A pool robot's 9 mm cable needs a float near the cleaner that takes some of the cable's pull off it: about 1.6 N of lift under water, no more, or the cleaner loses its grip on the floor. The float is put on after the cable has been connected at both ends, must stay where it is put, and must not snag on steps or ladders; it lives in sun and chlorinated water. It is to be closed round the cable from two identical pieces, so 60,000 cleaners a year need 120,000.

A solid float large enough to slide past a ladder would lift far too much. This one is a hollow egg, 76 mm across and 150 mm long, that fills with water, so that only its foam wall lifts, which is 5 mm thick at the middle and about 7 mm near the necks. I estimate 1.6 N for the pair once it is full, to be checked in water with the chosen foam.

Each piece is half the egg, split along the cable. One peg and one socket, 28 mm either side of the middle, let two like halves fit when one is turned over, so a single mould serves. They are glued round the cable.

The necks at the ends are 12 mm long with an 8 mm bore. They squeeze the 9 mm cable and keep the float in place. A channel 5 mm wide runs above the cable through each neck, to let water and air pass.

These channels alone are not enough. With nothing else to let the air out of a level float, about 100 cm³ stays in the hollow above them and adds about 1 N, so the float lifts about 2.6 N where 1.6 N is allowed. Each half therefore has three 5 mm vents through its wall, along the mould's opening: one at the crown, and two at 28 mm either side of the cable's axis, 12 mm along the cable from the peg and the socket. These two lie in opposite directions along the cable. The bosses of peg and socket part the air when they come uppermost, and with all vents on one side of them about 9 cm³ stays on the other. However the level float rolls, one of the six lies within about 30° of the top. At most about 5 cm³ of air then stays above the vents and adds 0.05 N, which makes 1.65 N at worst while it lies level. Where the cable slopes about 20°, up to about 17 cm³ can stay between the vents and the upper neck, which makes nearly 1.8 N, more than is allowed. The check in water is to be made with the joint upright too, where a bubble clings most easily, and with the float at that slope.

Closed-cell foam is moulded with the joint face as the parting, and nothing needs a slide.

The part in CadQuery (millimetres):

```python
"""Cable float. One of two like halves, which are closed round the cable."""

import math
import cadquery as cq

RIGHT, LEFT = -1, 1
SIDES = (RIGHT, LEFT)
FAR = 400  # beyond every face of the float
DRAFT = 1
RIB_DRAFT = 0.6
SEAT = 0.1
CABLE_D = 9
EGG_D = 76
EGG_L = 150
EGG_END, EGG_WALL, EGG_NECK, EGG_PEG_Y, EGG_PEG_D = 11, 5, 12, 28, 5  # two hollow halves that flood, so that only their wall lifts
EGG_GRIP, EGG_FLOOD = 1, (5, 7.5)  # the necks are this much under the cable, and have a channel of this width and height
EGG_VENT, EGG_VENT_X = 5, 12  # vents let the air out: one at the crown, and two this far along the cable from the peg and the socket


def lean(length, angle=RIB_DRAFT):
    """How far a drafted face leans in over a length."""
    return abs(length) * math.tan(math.radians(angle))


def post(x, y, z0, z1, d, draft=RIB_DRAFT):
    """A round post or hole, d across at z0, that narrows toward z1."""
    height = z1 - z0
    cone = cq.Solid.makeCone(
        d / 2, d / 2 - lean(height, draft), abs(height), cq.Vector(x, y, z0), cq.Vector(0, 0, height)
    )
    return cq.Workplane(obj=cone)


def block(x0, x1, y0, y1, z0, z1, draft=0):
    """A block that has its sizes at z0 and narrows toward z1."""
    return (
        cq.Workplane("XY", origin=((x0 + x1) / 2, (y0 + y1) / 2, z0))
        .rect(x1 - x0, y1 - y0)
        .extrude(z1 - z0, taper=draft)
    )


def along_cable(x0, x1, d):
    """A round along the cable, from x0 to x1."""
    return cq.Workplane("YZ", origin=(x0, 0, 0)).circle(d / 2).extrude(x1 - x0)


def egg(radius, half, end):
    """The half of an egg along X that lies above z = 0."""
    return (
        cq.Workplane("XY")
        .moveTo(-half, end)
        .spline(
            [(-0.6 * half, 0.8 * radius), (0, radius), (0.6 * half, 0.8 * radius), (half, end)],
            includeCurrent=True,
        )
        .lineTo(half, 0)
        .lineTo(-half, 0)
        .close()
        .revolve(180, (0, 0, 0), (1, 0, 0))
    )


half, (wide, high) = EGG_L / 2, EGG_FLOOD
room = egg(EGG_D / 2 - EGG_WALL, half - EGG_NECK, EGG_END + 1)
for s in SIDES:
    room = room.cut(post(0, s * EGG_PEG_Y, 0, EGG_D / 2, EGG_PEG_D + 8, -DRAFT))

shell = (
    egg(EGG_D / 2, half, EGG_END)
    .intersect(block(-half, half, -FAR, FAR, 0, EGG_D, draft=2))
    .cut(room)
    .cut(along_cable(-half, half, CABLE_D - EGG_GRIP))
    .cut(block(-FAR, FAR, -wide / 2, wide / 2, 0, high, draft=3))
    .union(post(0, EGG_PEG_Y, 0, -EGG_PEG_D, EGG_PEG_D, 2))
    .cut(post(0, -EGG_PEG_Y, 0, EGG_PEG_D + 1, EGG_PEG_D + SEAT, 2))
)
# The outer vents lie in opposite directions, so that the closed float has one on either side of its bosses
for s in (RIGHT, 0, LEFT):
    shell = shell.cut(post(s * EGG_VENT_X, s * EGG_PEG_Y, EGG_D / 2 + 1, 0, EGG_VENT))

result = shell
```
